The magnet of an AC relay needs a centre leg that carries flux from the yoke's foot up to the armature. The foot is 2 mm thick with a 4.2 mm hole. The pole face must lie 18.9 mm above it, level with the yoke's edge, because the armature lands flat on both and buzzes if it seats even 0.03 mm off.

Between foot and pole sits a bobbin with a 7.2 mm bore; with its film it fills 16.8 mm and has to be clamped. A copper ring, 1.2 mm thick and 9.7 mm across inside, surrounds the larger part of the pole. Its straight bar, 2.3 mm wide, crosses the pole 1.1 mm off the axis and must stay below the face, held for life against vibration at 100 or 120 Hz. Peak flux is at most 56 µWb. Production is 300,000 a year.

I cold head it from C10C wire: low-carbon steel upsets well and, once annealed, carries flux well. Turning would waste metal and time at this volume.

The shank is 7 mm, so 56 µWb over 38.5 mm² gives 1.46 T at most. A 4 mm tail goes through the foot and is riveted over, which clamps the bobbin under a 9.5 mm head 2.1 mm thick.

The head has a slot 2.4 mm wide and 1.7 mm deep for the ring's bar. With the slot off centre, about three quarters of the remaining face lies inside the ring.

The ring has to be locked without touching the seating face. So the face is only 8.2 mm across and stands 0.3 mm above a rim. Four small lips are staked from that rim over the bar, whose top lies 0.5 mm below the face. The face is ground flat before assembly, and nothing disturbs it afterwards.

The model, in FreeCAD:

```python
"""Core."""

import FreeCAD as App
import Part
from FreeCAD import Vector

SLIP = 0.1  # play of the ring's bar in its slot, and gap between the face and the lips
COIL_H = 16.3
INSULATOR_T = 0.25
STACK_PIP_H = 0.25
CORE_D, POLE_D, POLE_H, CORE_TAIL_D, CORE_RIVET_D, CORE_RIVET_H = 7, 9.5, 2.1, 4, 5.6, 0.4
FACE_D, FACE_H = 8.2, 0.3  # the ground face stands above the rim that the ring is staked from
RING_AT = 1.1
RING_W = 2.3
RING_T = 1.2
RING_SLOT = 1.7
LIP_W = 0.6
IRON = 2
YOKE_H = COIL_H + STACK_PIP_H + INSULATOR_T + POLE_H  # pole and yoke edge are ground, and rest on one flat anvil as the core is riveted


def stud_length(head_d, head_h, d):
    """The length of shank that is upset into a head."""
    return head_h * (head_d / d) ** 2


riveted = True

tail_h = IRON + (0 if riveted else stud_length(CORE_RIVET_D, CORE_RIVET_H, CORE_TAIL_D))
core = Part.makeCylinder(CORE_D / 2, YOKE_H).multiFuse([
    Part.makeCylinder(POLE_D / 2, POLE_H - FACE_H, Vector(0, 0, YOKE_H - POLE_H)),
    Part.makeCylinder(FACE_D / 2, POLE_H, Vector(0, 0, YOKE_H - POLE_H)),
    Part.makeCylinder(CORE_TAIL_D / 2, tail_h, Vector(0, 0, -tail_h)),
])
if riveted:
    core = core.fuse(Part.makeCylinder(CORE_RIVET_D / 2, CORE_RIVET_H, Vector(0, 0, -IRON - CORE_RIVET_H)))

slot_w = RING_W + SLIP
core = core.cut(
    Part.makeBox(slot_w, 2 * POLE_D, RING_SLOT, Vector(RING_AT - slot_w / 2, -POLE_D, YOKE_H - RING_SLOT))
)

if riveted:  # four lips staked from the rim over the shading ring; the face isn't touched
    lip_h = RING_SLOT - RING_T - FACE_H
    lip_z = YOKE_H - FACE_H - lip_h
    rim = Part.makeCylinder(POLE_D / 2, lip_h, Vector(0, 0, lip_z)).cut(
        Part.makeCylinder(FACE_D / 2 + SLIP, lip_h, Vector(0, 0, lip_z))
    )
    lips = [
        rim.common(Part.makeBox(LIP_W, 2 * POLE_D, lip_h, Vector(x - LIP_W / 2, -POLE_D, lip_z)))
        for x in (RING_AT - RING_W / 2, RING_AT + RING_W / 2)
    ]
    core = core.multiFuse(lips)

result = core.removeSplitter()
Part.show(result)
```
